This ring sets the contact force of a robot-carried deburring spindle. A gloved hand turns it. Positions are in mm behind the housing shoulder that stops it at the front.

- Housing: 63 mm neck from 0 to 16, with a 1.5 mm O-ring in a groove of 60.5 mm floor diameter at 11.5 to 13.65. Male thread M62 × 1.5 from 19 to 30, where the housing ends.
- Three 4.8 mm pins on a 43 mm circle push rearward on the ring. Their contact face must travel from 30.5 to 40.5.
- A round foot, 34.97 mm, passes through behind. A circlip on it, front face at 47, is the rear stop.
- Seal against the foot with a 35 × 1.5 O-ring. Both seals only wipe.
- Pin load 40 N at the rear stop to 166 N at the front, 21 N more when the tool tilts.
- Chips and oil mist; the robot carries every gram.
- Up to 80 mm across.
- 500 a year.

The stops settle the length: 47 less 10 mm of travel leaves 37 mm. I turn it from 6061-T6, about 0.11 kg against 0.33 kg in steel, and anodise it against wear.

The 63.3 mm skirt clears the neck by 0.15 mm a side and leaves the front O-ring a 1.4 mm gland, a 7% squeeze, so it wipes without making the ring stiff. It covers that O-ring at both stops. The female thread starts 16.5 mm from the front edge. At the rear stop just under 3 mm of it is engaged, not quite two turns, but the load there is at its lowest.

The pins bear on the inner face of a 6.5 mm rear wall, 30.5 mm from the front edge. That wall also holds the groove for the rear O-ring, with the same 1.4 mm gland. Its 35.3 mm bore clears the foot. The outside is 70 mm, with the knurl over the rear 17.5 mm drawn plain. The front edge has a 2 mm chamfer.

The part in FreeCAD (millimetres):

```python
"""Force ring. The solid's front edge is at z = 0, and +z points rearward.

The stations below are the spindle's: the housing shoulder is at 154, and the ring stands 7.5 mm behind it.
"""

import FreeCAD as App
import Part
from FreeCAD import Vector

SLIP = 0.03  # play of a located piece, off its diameter
BODY_D = 70
RING_THREAD = (62, 1.5)
CORD_GROOVE_W = 2.15
WIPER_GLAND = 1.4  # the force ring's two greased O-rings only wipe, and are squeezed 7%: they keep its setting, and a hand turns it with 1 to 2 N m
RING_Z = 161.5
RING_END_Z = 198.5
RING_BORE = 63.3
RING_NUT_Z = 178
RING_WALL_Z = 192
REAR_WIPER_Z = (RING_WALL_Z + RING_END_Z - CORD_GROOVE_W) / 2
FOOT_D = 35

body_r = BODY_D / 2
bore_r = RING_BORE / 2
thread_r = RING_THREAD[0] / 2
relief_r = (RING_THREAD[0] + 0.3) / 2  # the groove in which the thread ends
foot_r = (FOOT_D + 0.3) / 2
wiper_r = (FOOT_D - SLIP) / 2 + WIPER_GLAND

# The points (radius, station) that the ring is revolved from, with its chamfers and grooves.
half_section = [
    (body_r - 2, RING_Z),
    (body_r, RING_Z + 2),
    (body_r, RING_END_Z - 0.5),
    (body_r - 0.5, RING_END_Z),
    (foot_r + 0.4, RING_END_Z),
    (foot_r, RING_END_Z - 0.4),
    (foot_r, REAR_WIPER_Z + CORD_GROOVE_W),
    (wiper_r, REAR_WIPER_Z + CORD_GROOVE_W),
    (wiper_r, REAR_WIPER_Z),
    (foot_r, REAR_WIPER_Z),
    (foot_r, RING_WALL_Z + 0.4),
    (foot_r + 0.4, RING_WALL_Z),
    (relief_r, RING_WALL_Z),
    (relief_r, RING_WALL_Z - 2.5),
    (thread_r, RING_WALL_Z - 2.5),
    (thread_r, RING_NUT_Z + 0.3),
    (thread_r + 0.3, RING_NUT_Z),
    (bore_r, RING_NUT_Z),
    (bore_r, RING_Z + 0.5),
    (bore_r + 0.5, RING_Z),
]
points = [Vector(r, 0, z - RING_Z) for r, z in half_section]
face = Part.Face(Part.makePolygon(points + points[:1]))

# the knurl, over the rear 17.5 mm, is drawn plain like the threads
force_ring = face.revolve(Vector(0, 0, 0), Vector(0, 0, 1), 360)

result = force_ring
Part.show(result)
```
